- Body of a sealed 1 kW servo motor that turns the joints of a robot; 1,200 a year.
- Datum: the gearbox's mounting face and the motor's axis.
- Gearbox: 60 mm pilot bore with an O-ring at its mouth; four M6 threads on a 92 mm circle. The screws also hold the end shield.
- Front bearing: 32 mm outside, from 3 to 12 mm. It must slide, as a spring preloads it.
- Stator: 80 mm outside, from 21 to 61 mm, bonded in. Its windings, 72 mm across, start at 14 mm.
- End shield: 80 mm pilot from 69 mm, seating at 75 mm, with an O-ring of 2 mm cord.
- A 7 mm power lead leaves sideways through an M12 × 1.5 gland.
- Torque: 6 N m from the brake. The motor's heat must get out.
- Room: a wall stands 54 mm from the axis.
- Hosed down; −30 to +45 °C.

Bearing, stator, shield and gearbox must share one axis, and heat must leave the windings. Turned 6061 bar gives both: concentric seats and a conductive wall.

The outside is 104 mm, 2 mm short of the neighbouring wall. A 6 mm spigot centres the housing in the gearbox. Inside follow the 32 mm bearing seat, a 76 mm space for the windings and the 80 mm stator bore, whose shoulder at 21 mm sets the stator's depth.

The four 6.6 mm screw holes run the full 75 mm through the wall, so one set of screws clamps housing and end shield to the gearbox. They leave 2.7 mm on either side, and 1.2 mm beside the O-ring's 83 mm step.

The gland gets a spot face 18 mm across and 1 mm deep, because its seal can't sit on a curve. Its thread opens into the winding space. Gland and spot face sit 14 mm from the mounting face, where the thread ends 1 mm short of the stator's shoulder at 21 mm. Only 1.5 mm nearer the stator, the 10.5 mm drill would leave at most 0.25 mm under the shoulder, and the tap would break through that, which can leave loose metal beside the windings. Anodising protects the outside.

The part in OpenSCAD (millimetres):

```openscad
// Servo housing.

$fn = 192;

CLEAR_M6 = 6.6;  // ISO 273, medium
EDGE = 0.5;  // lead-in chamfer on turned edges
SLIP = 0.04;
SKIM = 1;  // depth of the gland's spot face
GLAND_WIDER = 3;
GLAND_DEPTH = 2.8;

SERVO_D = 104;
SERVO_PILOT = 60;
STATOR_D = 80;
SERVO_L = 75;
SERVO_TIES = 92;  // bolt circle
TIE_COUNT = 4;

// Turned steps: [diameter, from z, to z]
SERVO_OUTSIDE = [
    [SERVO_PILOT - SLIP, -6, 0],
    [SERVO_D, 0, SERVO_L]
];
SERVO_INSIDE = [
    [27, -6, 3],
    [32, 3, 12],
    [76, 12, 21],
    [STATOR_D, 21, SERVO_L - GLAND_DEPTH],
    [STATOR_D + GLAND_WIDER, SERVO_L - GLAND_DEPTH, SERVO_L]
];

SERVO_GLAND_AT = [SERVO_D / 2 - SKIM, 0, 14];  // its thread ends 1 short of the stator's shoulder
GLAND_SPOT_D = 18;
GLAND_D = 12;
GLAND_PITCH = 1.5;  // EN 60423
GLAND_THREAD = 10.5;

eps = 0.01;

// Half the section of a turned piece as [radius, z] corners, up the outside and down the bore.
function profile(outside, inside) = concat(
    [for (s = outside) for (z = [s[1], s[2]]) [s[0] / 2, z]],
    [for (i = [len(inside) - 1 : -1 : 0]) for (z = [inside[i][2], inside[i][1]]) [inside[i][0] / 2, z]]
);

// Chamfers the outer edges of a counterclockwise profile.
function chamfered(corners, edge = EDGE) = [
    for (i = [0 : len(corners) - 1])
        let (
            n = len(corners),
            here = corners[i],
            come = here - corners[(i + n - 1) % n],
            go = corners[(i + 1) % n] - here,
            size = min(edge, 0.6 * norm(come), 0.6 * norm(go))
        )
        for (p = cross(come, go) > 0
                ? [here - come / norm(come) * size, here + go / norm(go) * size]
                : [here])
            p
];

module tie_holes() {
    // The holes straddle the x axis.
    for (k = [0 : TIE_COUNT - 1])
        rotate([0, 0, (k + 0.5) * 360 / TIE_COUNT])
            translate([SERVO_TIES / 2, 0, -eps])
                cylinder(d = CLEAR_M6, h = SERVO_L + 2 * eps);
}

module gland_hole() {
    translate(SERVO_GLAND_AT) {
        // spot face
        rotate([0, 90, 0])
            cylinder(d = GLAND_SPOT_D, h = SKIM + eps);

        rotate([0, -90, 0])
            translate([0, 0, -eps]) {
                // thread
                cylinder(d = GLAND_D, h = GLAND_THREAD + eps);
                // the drill that goes before the tap
                cylinder(d = GLAND_D - GLAND_PITCH, h = GLAND_THREAD + 3 * GLAND_PITCH + eps);
            }
    }
}

module housing() {
    difference() {
        rotate_extrude()
            polygon(chamfered(profile(SERVO_OUTSIDE, SERVO_INSIDE)));
        tie_holes();
        gland_hole();
    }
}

housing();
```
